When somebody lets the sample lid drop, two rubber buffers under its front edge have to land on something. That is this part's whole job.

Datum: the outer face of the sample well's front wall, at the buffers' middle; heights from the landing level. The wall is 2 mm mild steel and reaches 1 mm above the landing level. The buffers are 16 mm across and 8 mm high, 28 mm to either side of the middle, with centres 14.5 mm in front of the wall.

The lid weighs about 0.8 kg and its centre of mass falls some 115 mm, so count on 0.9 J, shared by both buffers. They may be taken to give 3 mm. At rest the lid's skirt hangs 1.7 mm above the plastic ledge of the case's front, some 35 mm in front of the wall; the hinge axis is 192 mm behind the wall's outer face. The part must not bend for good. It is fixed to the well for life and sits in view when the lid is open. Quantity: 600 a year.

A shelf on the wall is all it takes: an angle of 2 mm S235, laser-cut and bent once. It is spot-welded to the wall by its upright leg and coated matt black with the well.

The shelf is 80 mm wide and reaches 24 mm forward. The buffers cover 72 mm and end 22.5 mm out, so they land fully on it. They begin 6.5 mm from the wall, beyond the bend's 4 mm outer radius, on flat metal. The upright leg is 20 mm high, which leaves room for welds below the bend. Hands reach in past the shelf's front corners with the sample, and square corners of 2 mm sheet would cut them. So these are rounded to 3 mm, and all cut edges are deburred before the bend. The rounding begins 37 mm from the middle and the buffers end at 36, so they still land fully.

With 3 mm of give, 0.9 J means a peak of 2 x 0.9 / 0.003 = 600 N. It acts 13.5 mm from the middle of the leg, whose section is 80 x 2 mm: 8,100 N mm / 53 mm3 = about 150 MPa. The steel yields at 235. The buffers' give is an assumption, so a drop test should confirm it.

That give needs room under the lid. 3 mm at the buffers is 3 x 227 / 206.5 = 3.3 mm at the skirt, which with 1.7 mm below it would strike the case's ledge first. The buffers would then have given 1.5 mm and taken about a quarter of the energy. Stiffer buffers are no way out: to stop the lid within 1.5 mm they would press with 1,200 N, and the leg would yield at 300 MPa. So the lid's designer is asked for a skirt 2 mm shorter, and the well's designer to set the interlock switch that it presses 2 mm higher. The skirt then hangs 1.7 + 2 = 3.7 mm above the ledge, 0.4 mm more than it needs, and the 600 N holds. The plate and its landing level suit this without a change.

The model, in build123d:

```python
"""Catch plate. The lid's two buffers land on it."""

from build123d import *

THICK = 2
X, Y, Z = Vector(1, 0, 0), Vector(0, 1, 0), Vector(0, 0, 1)


def outline(points):
    """A polygon; a third number rounds that corner."""
    with BuildSketch() as s:
        with BuildLine():
            Polyline(*(p[:2] for p in points), close=True)
        make_face()
        for u, v, radius in (p for p in points if len(p) == 3):
            fillet(s.vertices().sort_by_distance((u, v, 0))[0], radius)
    return s.sketch


def prism(axis, sketch, span, mode=Mode.ADD):
    """A sketch in the other two axes, extruded over a span of x, y or z."""
    plane, way = {"x": (Plane.YZ, X), "y": (Plane.XZ, Y), "z": (Plane.XY, Z)}[axis]
    extrude(Pos(way * min(span)) * plane.location * sketch, abs(span[1] - span[0]), way, mode=mode)


def strip(axis, points, t, span, radius=None):
    """Folded sheet: the points follow one face, and the thickness lies to their left."""
    points = [Vector(p) for p in points]
    left = [Z.cross(b - a).normalized() for a, b in zip(points, points[1:])]
    near, far = [], []
    for p, m, n in zip(points, left[:1] + left, left + left[-1:]):
        q, bend, r = p + (m + n) * t / (1 + m.dot(n)), m.cross(n).Z, radius or t
        near.append((p.X, p.Y, r + t * (bend > 0))[:3 if abs(bend) > 0.01 else 2])
        far.append((q.X, q.Y, r + t * (bend < 0))[:3 if abs(bend) > 0.01 else 2])
    prism(axis, outline(near + far[::-1]), span)


with BuildPart() as p:
    strip("x", [(0, -20), (0, 0), (-24, 0)], THICK, (-40, 40))
    fillet(p.edges().filter_by(Axis.Z).group_by(Axis.Y)[0], 3)  # hands reach in past these corners; all cut edges are deburred

result = p.part
```
